The upper body of a pool robot covers its chassis and carries handle and lid. Datum: pool floor below the robot's centre, y backward, z up, mm.

- Chassis screw posts: (±70, -169, 146), facing up; (±102, 193.3, 151.5), facing back.
- Handle: four 9.6 mm bosses ending at (±128, -170, 186) and (±130, -151, 213), screwed from below. Lifting pulls them forward with 200 N.
- Lid: 12 mm arms on 4 x 20 mm pins along x at (±79, 160, 250), opening 90°. Its hook, 44 wide, catches under z 226 and reaches back to y -143.
- Rear grid: closes an arch in the tail, about 180 mm wide up to z 228 and 100 up to z 254, through which its cowl reaches in; one screw from behind at (0, 173, 258.5).
- Filter, 228 wide, y -129 to 77, lifts out upward.
- Outlet: 70 mm wide, at y 78.
- Cable post: 22.5 mm, at (-134, -201). Its holder, 13.8 mm wide with its top at z 116, runs from there to (-121.5, -185) and then straight back.
- Tracks turn below z 141, from x ±152.5 outward; their front ends have a radius of 70.6 mm about y -147, z 70.

Sun and chlorine; 40,000 a year.

Sun and chlorine point to ASA, and 40,000 a year to one injection moulding with a 2.8 mm wall. The top opens for the filter and the outlet together. A skirt hangs from the edge of that opening down to z 200 and stiffens it; over the rear arch it ends at z 228, and at z 254 in the middle.

The handle's bosses stand in wells with 0.8 mm of play, and their screws pass through 4.8 mm holes. The outer wells are 260 mm apart, so two mouldings can't be trusted to match more closely.

Each hinge pin has a lug on either side of the arm. One lug's slot opens upward and the other's downward, so the pin is held both ways and the two mould halves form both slots without a slide. The rear rim is rounded at 19.7 mm about the pins, so that the lid swings close over it.

The hook's slot is blind, 3.5 mm deep and 50 wide, and a small slide forms it. Over the tracks the lower edge stays at z 144, 3 mm clear, but not at the front corners. Ahead of y -172 it slopes down to the bumper, and the treads pass at z 136 and lower. An edge that dipped to z 137 over each track's inner edge would leave them under 1 mm. So the slope runs through z 137 at x ±150, still beside the track, and is at z 139.9 or higher wherever it lies over one, which gives over 3 mm there too.

The part in CadQuery (millimetres):

```python
"""Shell."""

import math
import cadquery as cq

WALL = 2.8
DRAFT = 1
FINE_DRAFT = 0.6
SHUT_DRAFT = 3  # of edges along which the halves of a mould shut on each other
RIB_ROOT_R = 0.8  # at the roots of thin ribs; the inside corners of the stiff plastics' walls have half a wall
PILOT_D = 3.2
CLEAR_D = 4.4
PIN_D = 4
PIVOT_PLAY = 0.25
SHELF_Z = 95
FLANK = [
    (205, (174, 130), (134, 238), (126, 255), (124.5, 263), (121, 270)),
    (160, (174, 130), (138, 235), (129.5, 251), (127.5, 262), (124, 270)),
    (108, (172, 130), (151, 218), (141, 228), (135, 260), (130.5, 271)),
    (58, (169.5, 125), (160, 194), (149, 210), (140.5, 259), (135.5, 271)),
    (15, (168, 115), (164, 167), (152.5, 198), (144, 257), (138.5, 270.5)),
    (-25, (167.5, 100), (165, 142), (155.5, 190), (147, 255), (141, 269)),
    (-70, (167.5, 80), (165.5, 117), (159, 190), (150.5, 250), (142, 266)),
    (-120, (165.5, 70), (163.5, 105), (158.5, 192), (152.5, 244), (141, 259)),
    (-170, (161, 65), (158.5, 100), (151.5, 190), (147.5, 239), (137, 252)),
    (-220, (154, 60), (151.5, 98), (141, 188), (138, 234), (129, 245)),
]
FLANK_FULLNESS = (0.65, 0.25, 0.3, 0.1)
CREASE_X, FAR_X = 110, 180
BROW = [(137, -214, -206, -190), (172, -204, -196, -176), (207, -186, -178, -152), (242, -160, -152, -118), (277, -126, -118, -74)]
CHIN = [(133, -206, -199, -180.5), (200, -202.5, -194, -173)]
BUMPER = [(80, -212, -208, -188), (126, -206, -199.5, -186)]
TAIL = [(169.3, 275), (170.5, 242), (186.5, 202), (196, 162), (197, 120)]  # y, z in the middle
TAIL_FLAT_X, TAIL_SWEEP = 106, 7
POCKET = [(112, -217, 104), (181, -157, 108), (190, -151, 108.5), (280, -145, 114)]  # z, back wall, half width
FRONT_DECK = [(88, 233), (112, 240), (190, 240)]  # x, z
RIM_DROP = [(-94, 272), (-123, 237)]  # y, z
HEM_Z, HEM_BAND = 144, (0.8, 6)  # the raised band along each side: its thickness and height
BUMPER_EDGE = [(108, 92), (117, 97), (127, 117), (150, 137), (156, HEM_Z)]  # x, z; over the tracks, from x 152.5 outward, it stays 3 clear of the treads
OPENING = [(122, -134), (134, -120), (133, -68), (127, 8), (120, 86), (115, 166.4)]  # x, y at OPENING_Z
OPENING_Z, OPENING_R, SKIRT_Z = 275, 10, 200
REAR_ARCH = [(94.8, 130), (89.6, 228), (51.4, 228), (50, 254)]  # x, z; its sides lean 3 degrees
BADGE, BADGE_BACK_Y = [(48, 104), (66, 132)], -196  # x, z of the shallow panel in the bumper
LATCH_BAY_HALF, LATCH_BAY_Y, LATCH_BAY_Z = 50, -145.5, 211
CATCH_HALF, CATCH_LOW_Z, CATCH_Z = 25, 218, 226
CATCH_DEPTH = 3.5
RIM_ROUND_R = 19.7
VENT_D = 2.5
SHELL_VENTS = [(-127.5, 85), (127.5, 85)]
SHELL_CREASES = [(138, 15, 270), (145, -107, 251), (130, -138, 237), (150, -150, 212), (149, -174, 180), (150, -180, 150)]  # on those of rim and brow, which are rounded inside
SHELL_FRONT_SCREWS, SHELL_SEAT_Z, SCREW_WELL_D = [(-70, -169), (70, -169)], 146, 9.8
SHELL_REAR_SCREWS, SHELL_SEAT_Y = [(-102, 151.5), (102, 151.5)], 193.3  # x, z
GRID_TOP_SCREW = (173, 258.5)
HANDLE_T = 3
HANDLE_GAP = 0.3
HANDLE_SCREWS = [(s * x, y, z) for s in (-1, 1) for x, y, z in ((128, -170, 186), (130, -151, 213))]
HANDLE_PLAY, HANDLE_HOLE_D = 0.8, 4.8  # of its bosses in their wells, and ISO 273 coarse: its ends lie 260 apart
HANDLE_BOSS_D = 9.6
HINGE_X = 79
HINGE_Y = 160
HINGE_Z = 250
ARM_WIDTH = 12
POST_X = -134
POST_Y = -201
POST_D = 22.5
CLAMP_Z = 112
CABLE_X = -121.5
RUN_KNEE_Y = -185
HOLDER_WALL = 2.2
CLAMP_SCREWS, CLAMP_T, CLAMP_HALF = [(CABLE_X + side, y) for side in (-11.4, 11.4) for y in (-171, -147)], 4, 6.9
TAN = lambda degrees: math.tan(math.radians(degrees))
level = lambda z: cq.Plane.named("XY", (0, 0, z))
across = lambda x: cq.Plane.named("YZ", (x, 0, 0))  # its sketch is y, z; it faces +x
facing = lambda y: cq.Plane.named("XZ", (0, y, 0))  # its sketch is x, z; it faces -y
UP = (0, 0, 1)
AHEAD = (0, -1, 0)


def both_sides(half):
    """A half outline and its mirror image."""
    return [*half, *[(-x, y) for x, y in reversed(half)]]


def oblong(x0, x1, y0, y1):
    return [(x0, y0), (x1, y0), (x1, y1), (x0, y1)]


def outline(points, plane, radius=0):
    """A polygon on a plane, with its corners rounded."""
    wire = cq.Wire.makePolygon([cq.Vector(*p) for p in points], close=True)
    if radius:
        face = cq.Face.makeFromWires(wire)
        wire = face.fillet2D(radius, face.Vertices()).outerWire()
    return wire.moved(cq.Location(plane))


def inset(points, distance, closed=True):
    """The same corners, moved inward (an open line: to its left)."""
    corners = [cq.Vector(*p) for p in points]
    if closed and sum(a.cross(b).z for a, b in zip(corners, [*corners[1:], corners[0]])) < 0:
        distance = -distance
    normals = [cq.Vector(*UP).cross(b - a).normalized() for a, b in zip(corners, [*corners[1:], corners[0]])]
    pairs = zip([normals[-1], *normals], normals) if closed else zip([normals[0], *normals[:-1]], [*normals[:-1], normals[-2]])
    return [(p + (a + b) * (distance / (1 + a.dot(b)))).toTuple()[:2] for p, (a, b) in zip(corners, pairs)]


def loft(sections, ruled=True):
    return cq.Workplane(obj=cq.Solid.makeLoft(sections, ruled))


def drafted(points, plane, height, draft=DRAFT, radius=0):
    """A prism from an outline; it narrows away from its plane, or widens if the draft is negative."""
    lean = abs(height) * TAN(draft)
    end = cq.Plane(plane.origin + plane.zDir * height, plane.xDir, plane.zDir)
    return loft([outline(points, plane, radius), outline(inset(points, lean), end, radius and max(radius - lean, 0.3))])


def prism(points, plane, height):
    return cq.Workplane(plane).polyline(points).close().extrude(height)


def peg(base, way, length, d, draft):
    """A round of diameter d at its base, which narrows along its way by the draft."""
    return cq.Solid.makeCone(d / 2, d / 2 - length * TAN(draft), length, cq.Vector(*base), cq.Vector(*way))


def pilot(mouth, way, depth):
    """The cored hole of a thread-forming screw."""
    return peg(mouth, way, depth, PILOT_D, FINE_DRAFT)


def edges_near(body, *points):
    """The edge that lies nearest to each point; a fillet runs on along its tangent neighbours."""
    edges = body.edges().vals()
    return [min(edges, key=cq.Vertex.makeVertex(*at).distance) for at in points]


def hollowed(body, hollow, radius, reach=300):
    """The body less a hollow, rounded where the faces of the two meet, no further than reach ahead or astern."""
    rest = body.cut(hollow)
    joints = cq.Compound.makeCompound(rest.edges().vals()).cut(*body.edges().vals(), *hollow.edges().vals())
    return rest.newObject([e for e in joints.Edges() if abs(e.positionAt(0.5).y) <= reach]).fillet(radius)


def flanks(depth=0.0):
    """The body between the sculpted sides and under the rim, depth below the skin."""
    sections = []
    for y, *corners in FLANK:
        line = inset([*corners, (0, corners[-1][1])], depth, closed=False)[:-1]
        line[0] = (line[0][0], corners[0][1] - depth)
        edges = [cq.Edge.makeLine(cq.Vector(-x, y, z), cq.Vector(x, y, z)) for x, z in (line[0], line[-1])]
        for (x0, z0), (x1, z1), fullness in zip(line, line[1:], FLANK_FULLNESS):
            bulge = math.tan(fullness * math.atan2(x0 - x1, z1 - z0) / 2) / 2
            middle = ((x0 + x1) / 2 + bulge * (z1 - z0), (z0 + z1) / 2 + bulge * (x0 - x1))
            edges += [cq.Edge.makeThreePointArc(*[cq.Vector(s * x, y, z) for x, z in ((x0, z0), middle, (x1, z1))]) for s in (-1, 1)]
        sections.append(cq.Wire.assembleEdges(edges))
    return loft(sections, ruled=False)


def air_ahead(levels, ruled):
    """All that lies in front of a bowed face with swept corners."""
    sections = []
    for z, middle, crease, far in levels:
        bow = cq.Edge.makeThreePointArc(cq.Vector(-CREASE_X, crease, z), cq.Vector(0, middle, z), cq.Vector(CREASE_X, crease, z))
        rest = [(CREASE_X, crease), (FAR_X, far), (FAR_X, -260), (-FAR_X, -260), (-FAR_X, far), (-CREASE_X, crease)]
        sections.append(cq.Wire.assembleEdges([bow, *cq.Wire.makePolygon([cq.Vector(x, y, z) for x, y in rest]).Edges()]))
    return loft(sections, ruled)


def set_back(levels, depth):
    """Levels of the front, moved in by depth square to the face."""
    near = [(levels[max(k - 1, 0)], levels[min(k + 1, len(levels) - 1)]) for k in range(len(levels))]
    return [(row[0], *[row[i] + depth * math.hypot(1, (b[i] - a[i]) / (b[0] - a[0])) for i in (1, 2, 3)]) for row, (a, b) in zip(levels, near)]


def post_room(depth=0.0):
    """The scallop in which the cable's post stands, behind the front of the tracks."""
    return peg((POST_X, POST_Y, SHELF_Z), UP, 120, POST_D + 0.8 + 2 * depth, -FINE_DRAFT)


def tail_section(x, depth, far_y):
    """The rear's profile at x, closed toward far_y."""
    sweep = TAIL_SWEEP * max(abs(x) - TAIL_FLAT_X, 0) / (FAR_X - TAIL_FLAT_X)
    top, knee, bow, hip, foot = [cq.Vector(x, y - sweep, z) for y, z in inset(TAIL, -depth, closed=False)]
    rest = [hip, foot, cq.Vector(x, far_y, foot.z), cq.Vector(x, far_y, top.z), top, knee]
    return cq.Wire.assembleEdges([cq.Edge.makeThreePointArc(knee, bow, hip), *cq.Wire.makePolygon(rest).Edges()])


def hand_pocket(depth=0.0):
    """The scoop behind the handle."""
    line = inset([(y, z) for z, y, _ in POCKET], -depth, closed=False)
    return loft([outline(oblong(-half - depth, half + depth, -262, y), level(z), 12 + depth) for (y, z), (_, _, half) in zip(line, POCKET)])


def hull(depth=0.0):
    """The shell as one solid, depth below its outer face."""
    under_handle = HANDLE_T + HANDLE_GAP + depth
    deck = [(x, z - depth) for x, z in FRONT_DECK] + [(FRONT_DECK[-1][0], 290)]
    (y0, z0), (y1, z1) = inset(RIM_DROP, depth, closed=False)
    drop = [(2 * y0 - y1, 2 * z0 - z1), (2 * y1 - y0, 2 * z1 - z0), (-240, 2 * z1 - z0), (-240, 2 * z0 - z1)]
    return (
        flanks(depth)
        .cut(air_ahead(set_back(BROW, under_handle), False))
        .cut(air_ahead(set_back(BUMPER, depth) + set_back(CHIN, under_handle), True))
        .cut(loft([tail_section(x, depth, 240) for x in (-FAR_X, -TAIL_FLAT_X, TAIL_FLAT_X, FAR_X)]))
        .cut(prism(both_sides(deck), facing(-60), 170).intersect(prism(drop, across(-200), 400)))  # the rim drops to the front deck
        .cut(hand_pocket(depth))
        .cut(post_room(under_handle))
        .cut(prism(oblong(-200, 200, -240, 240), level(BUMPER[0][0] + 4 - depth), -60))
    )


def under_hem(reach=200):
    """All that lies under the shell's lower edge."""
    apron = prism(both_sides([*BUMPER_EDGE, (BUMPER_EDGE[-1][0], HEM_Z + 10)]), facing(-172), 2 * reach)
    notch = drafted(holder_run(-2), level(CLAMP_Z + CLAMP_T + 2), -40, -SHUT_DRAFT).translate((POST_X, POST_Y, 0))  # over the cable's holder
    return prism(oblong(-reach, reach, -reach - 60, reach + 60), level(HEM_Z), -140).cut(apron).union(notch)


def filter_bay(grown=0.0, bottom=SKIRT_Z - 5):
    """The opening in the shell's top, down through its skirt."""
    return drafted(inset(both_sides(OPENING), -grown), level(OPENING_Z), bottom - OPENING_Z, radius=OPENING_R + grown)


def hinge_lugs():
    """Each lug's middle, and the way its slot opens: the pin lies in one and under the other."""
    return [(s * (HINGE_X + k * (ARM_WIDTH / 2 + 2.4)), 90 * k) for s in (-1, 1) for k in (-1, 1)]


def hinge_slot(x, way, width=6, length=26):
    """An open slot for a 4 mm pivot, from its centre toward way (degrees), with draft."""
    r = PIN_D / 2 + PIVOT_PLAY / 2
    mouth = r + length * TAN(SHUT_DRAFT if way < 0 else DRAFT)
    return (
        cq.Workplane("YZ", origin=(x - width / 2, HINGE_Y, HINGE_Z))
        .transformed(rotate=(0, 0, way))
        .moveTo(0, r)
        .threePointArc((-r, 0), (0, -r))
        .lineTo(length, -mouth)
        .lineTo(length, mouth)
        .close()
        .extrude(width)
    )


def latch_bay(grown=0.0):
    return drafted(inset(oblong(-LATCH_BAY_HALF, LATCH_BAY_HALF, -160, LATCH_BAY_Y), -grown), level(LATCH_BAY_Z - grown), 30, -DRAFT)


def shell_wells(grown=0.0):
    """Wells for the handle's bosses and for the front screws"""
    floors = [*[(at, HANDLE_BOSS_D + HANDLE_PLAY) for at in HANDLE_SCREWS], *[((x, y, SHELL_SEAT_Z + WALL), SCREW_WELL_D) for x, y in SHELL_FRONT_SCREWS]]
    return cq.Workplane().newObject([peg((x, y, z - grown), UP, 45, d + 1.7 * grown, -DRAFT) for (x, y, z), d in floors])


def rear_arch():
    return prism(both_sides(REAR_ARCH), facing(240), 100).intersect(drafted(oblong(-150, 150, 142.5, 300), level(REAR_ARCH[0][1]), 130, SHUT_DRAFT))


def catch_pocket(grown=0.0):
    """The blind slot that the latch hooks into."""
    top = FRONT_DECK[0][1] - 1 if grown else CATCH_Z
    return prism(oblong(-CATCH_HALF - grown, CATCH_HALF + grown, CATCH_LOW_Z - grown, top), facing(LATCH_BAY_Y + CATCH_DEPTH + grown), 6)


def badge():
    """The shallow panel in the bumper, which runs on up the scoop."""
    face = air_ahead(set_back([BUMPER[0], (140, -204, -197, -179)], 0.7), True).intersect(prism(both_sides(BADGE), facing(-190), 40))
    return face.union(hand_pocket(0.7).intersect(prism(oblong(-BADGE[1][0], BADGE[1][0], -215, BADGE_BACK_Y), level(115), 35)))


def holder_run(depth=0.0):
    """Plan of the channel that leads the cable from the post into the chassis."""
    knee = cq.Vector(CABLE_X - POST_X, RUN_KNEE_Y - POST_Y)
    middle = [(knee.normalized() * (depth - HOLDER_WALL)).toTuple()[:2], (knee.x, knee.y), (knee.x, CLAMP_SCREWS[1][1] - POST_Y + 6 + abs(depth))]
    return [*inset(middle, depth - CLAMP_HALF, closed=False), *reversed(inset(middle, CLAMP_HALF - depth, closed=False))]


screw_z = GRID_TOP_SCREW[1]
room = hollowed(hull(WALL), filter_bay(WALL, SKIRT_Z), WALL / 2, HINGE_Y)  # skirt round the filter bay
room = room.newObject(edges_near(room, *[(s * x, y, z) for s in (-1, 1) for x, y, z in SHELL_CREASES])).fillet(WALL / 2)
for hollow, radius in ((shell_wells(WALL), RIB_ROOT_R), (latch_bay(WALL), WALL / 2), (catch_pocket(WALL - 0.8), WALL / 2)):
    room = hollowed(room, hollow, radius)

band = drafted(oblong(-180, 180, -166, 189.5), level(HEM_Z - 1), HEM_BAND[1] + 1, 3).cut(prism(oblong(-150, 150, -200, 200), level(130), 30))
rim_round = cq.Workplane(across(-140)).moveTo(HINGE_Y, HINGE_Z).circle(RIM_ROUND_R).extrude(280)
shell = (
    hull()
    .union(flanks(-HEM_BAND[0]).intersect(band))
    .cut(room)
    .cut(filter_bay())
    .cut(under_hem())
    .cut(rear_arch())
    .cut(prism(oblong(HINGE_Y, 180, 264, 280), across(-140), 280).cut(rim_round))
    .cut(latch_bay())
    .cut(catch_pocket())
    .cut(badge())
    .cut(cq.Workplane(level(262)).pushPoints(SHELL_VENTS).circle(VENT_D / 2).extrude(12))
)
# screw wells
shell = shell.cut(shell_wells())
for x, y, z in HANDLE_SCREWS:
    shell = shell.cut(cq.Workplane(level(z + 1)).moveTo(x, y).circle(HANDLE_HOLE_D / 2).extrude(-6))
shell = (
    shell.cut(cq.Workplane(level(SHELL_SEAT_Z - 1)).pushPoints(SHELL_FRONT_SCREWS).circle(CLEAR_D / 2).extrude(6))
    .cut(cq.Workplane(facing(SHELL_SEAT_Y - 2)).pushPoints(SHELL_REAR_SCREWS).circle(CLEAR_D / 2).extrude(-8))
    .cut(cq.Workplane(facing(SHELL_SEAT_Y + WALL)).pushPoints(SHELL_REAR_SCREWS).circle(9 / 2).extrude(-2))
)
# boss for the top of the rear grid
shell = shell.union(drafted(oblong(-4.2, 4.2, 158, 168), level(REAR_ARCH[3][1]), 2 * (screw_z - REAR_ARCH[3][1])))
shell = shell.cut(pilot((0, GRID_TOP_SCREW[0], screw_z), AHEAD, 13.5))
# lugs of the lid's hinges, which rise behind the pins to back the lid's stop
for x, way in hinge_lugs():
    lug = drafted(oblong(x - 2, x + 2, HINGE_Y - 9, HINGE_Y + 8), level(REAR_ARCH[1][1]), 39.5, FINE_DRAFT)
    lug = lug.cut(drafted(oblong(x - 3, x + 3, HINGE_Y - 12, HINGE_Y + 2.6), level(HINGE_Z + 7), 20, -DRAFT))
    shell = shell.union(lug.cut(hinge_slot(x, way)))
lug_roots = edges_near(shell, *[(x + side, OPENING[-1][1], HINGE_Z) for x, _ in hinge_lugs() for side in (-2, 2)])
shell = shell.newObject(lug_roots).fillet(RIB_ROOT_R)

result = shell
```
